- Use: house a camera gimbal's controller, cool it, and carry the gimbal's yaw motor underneath.
- Datum: centre of the underside; z up, y aft.
- Lid: flat plate at z = 20, with M2 clearance holes at (±16, ±16).
- Controller: 22 × 31 mm (x, y), under the lid, reaching down to z = 14; 5 W.
- Yaw motor: 26 mm across, M2 threads at (±5, ±5), 5 mm hollow shaft for looms. Its own lead comes up at (−9.5, 0) through a 5 mm liner.
- Memory card: enters from the front at z = 6, 11 × 1 mm. Its holder stands on M2 screws at (±9.5, −11).
- Plugs: enter from both sides at z = 9, through liners of 9.8 mm bore and 11 mm outside.
- Load: about 10 N from the camera at touchdown.
- 500 a year.

The box is a heat sink and a motor mount at once, which suits aluminium. At 500 a year it is milled from solid, since a casting tool would not pay back.

Outside it is 38 mm square and 20 mm high. The pocket is 35.2 mm square, leaving walls of 1.4 mm and a 2 mm floor for the motor's screws. Its corners have a radius of 11 mm. That leaves solid metal for the lid's M2 threads, with about 1.3 mm round each, and still clears the controller's corners by 1 mm. It also allows a stout cutter.

The floor has a 5 mm hole in the middle for the looms, one beside it for the motor's lead, and two threads for the card holder. The front slot is 13 × 1.5 mm, a little larger than the card. Two 11 mm side ports take the plugs' liners.

The part in CadQuery (millimetres):

```python
"""Gimbal box. With the lid, it is the controller's heat sink."""

import cadquery as cq

WALL = 2
M2_CLEAR = 2.4
BOX_W = 38
BOX_H = 20
BOX_R = 4.5
BOX_PORT_D = 11
BOX_PORT_Z = 9
BOX_POCKET, BOX_POCKET_R, BOX_SCREW_PITCH, BOX_THREAD, BOX_LEAD_X = 35.2, 11, 32, 6, -9.5
BOX_SLOT, BOX_SLOT_Z = (13, 1.5), 6
READER_SCREWS = [(-9.5, -11), (9.5, -11)]
GIMBAL_SCREW_PITCH = 10
GIMBAL_BORE = 5


def grid(x_pitch, y_pitch):
    return [(x * x_pitch / 2, y * y_pitch / 2) for x in (-1, 1) for y in (-1, 1)]


BOX_SCREWS = grid(BOX_SCREW_PITCH, BOX_SCREW_PITCH)
MOTOR_SCREWS = grid(GIMBAL_SCREW_PITCH, GIMBAL_SCREW_PITCH)
BOX_LOOM_HOLES = [(0, 0), (BOX_LEAD_X, 0)]

pocket = (
    cq.Workplane("XY", origin=(0, 0, WALL))
    .rect(BOX_POCKET, BOX_POCKET)
    .extrude(BOX_H)
    .edges("|Z")
    .fillet(BOX_POCKET_R)
)
# for the memory card
slot = cq.Workplane("XZ", origin=(0, -BOX_W / 2, BOX_SLOT_Z)).slot2D(*BOX_SLOT).extrude(-WALL)
ports = cq.Workplane("YZ", origin=(0, 0, BOX_PORT_Z)).circle(BOX_PORT_D / 2).extrude(BOX_W / 2, both=True)

box = (
    cq.Workplane("XY")
    .rect(BOX_W, BOX_W)
    .extrude(BOX_H)
    .edges("|Z")
    .fillet(BOX_R)
    .cut(pocket)
    .cut(slot)
    .cut(ports)
)

for spots, d in ((BOX_LOOM_HOLES, GIMBAL_BORE), (MOTOR_SCREWS, M2_CLEAR), (READER_SCREWS, 2)):
    box = box.cut(cq.Workplane("XY").pushPoints(spots).circle(d / 2).extrude(WALL))

for d, depth in ((2, BOX_THREAD), (1.6, BOX_THREAD + 1.5)):
    box = box.cut(cq.Workplane("XY", origin=(0, 0, BOX_H)).pushPoints(BOX_SCREWS).circle(d / 2).extrude(-depth))

result = box
```
